Lead a mower engine's exhaust from the muffler to the back of the machine. The datum is the end of the muffler's outlet, a straight spout 24.9 mm across that points rearward; at least 25 mm of its length can be gripped by a band clamp 18 mm wide.

The machine's rear face is 335 mm behind the datum at the usual height of cut. There, the gas should leave no more than 25 mm inside that face. Muffler and pipe move with the deck, up to 31 mm further back, and then the pipe may stand out by 25 mm at most. A stay, made to suit the pipe, holds it about 115 mm behind the datum.

The gas may reach 600 degrees C, and rain gets in when the machine is parked. 300 a year.

Spout and exit lie on one line, so a straight tube is enough, with no bends to pay for. I take stainless 304, 28 x 1.5 mm: its 25 mm bore slides over the 24.9 mm spout, and it needs no paint that would burn off. That leaves only 0.1 mm, and the bore of stock tube can be a few tenths under size or have a weld seam inside. Where it is tight, the front 30 mm is opened on a mandrel to 25.1 mm before it is slit.

The tube is sawn to 345 mm. It laps the spout by 25 mm and ends 320 mm behind the datum. That is 15 mm inside the rear face at the usual cut, and 16 mm outside it with the deck furthest back.

A plain tube end would be too stiff for a band clamp to close. So the front end is slit across both walls, 2 mm wide and 22 mm long. The clamp's 18 mm band fits over the slit, and the spout reaches 3 mm past the slit's end and covers it from inside.

The part in build123d (millimetres):

```python
"""Tail pipe. Leads the exhaust over the deck to the machine's rear face.
z = 0 is the pipe's front end, 25 mm ahead of the datum, and z points rearward."""

from build123d import *

PIPE_YS = (125, 470)  # front and rear end, measured along the machine, where the datum lies at 150
PIPE_D = 28
PIPE_WALL = 1.5
PIPE_SLIT_W, PIPE_SLIT_L = 2, 22  # lets the clamp close the pipe on the muffler's outlet, which covers the slit
UP = (Align.CENTER, Align.CENTER, Align.MIN)

with BuildPart() as pipe:
    Cylinder(PIPE_D / 2, PIPE_YS[1] - PIPE_YS[0], align=UP)
    Hole(PIPE_D / 2 - PIPE_WALL)
    Box(2 * PIPE_D, PIPE_SLIT_W, PIPE_SLIT_L, align=UP, mode=Mode.SUBTRACT)

result = pipe.part
```
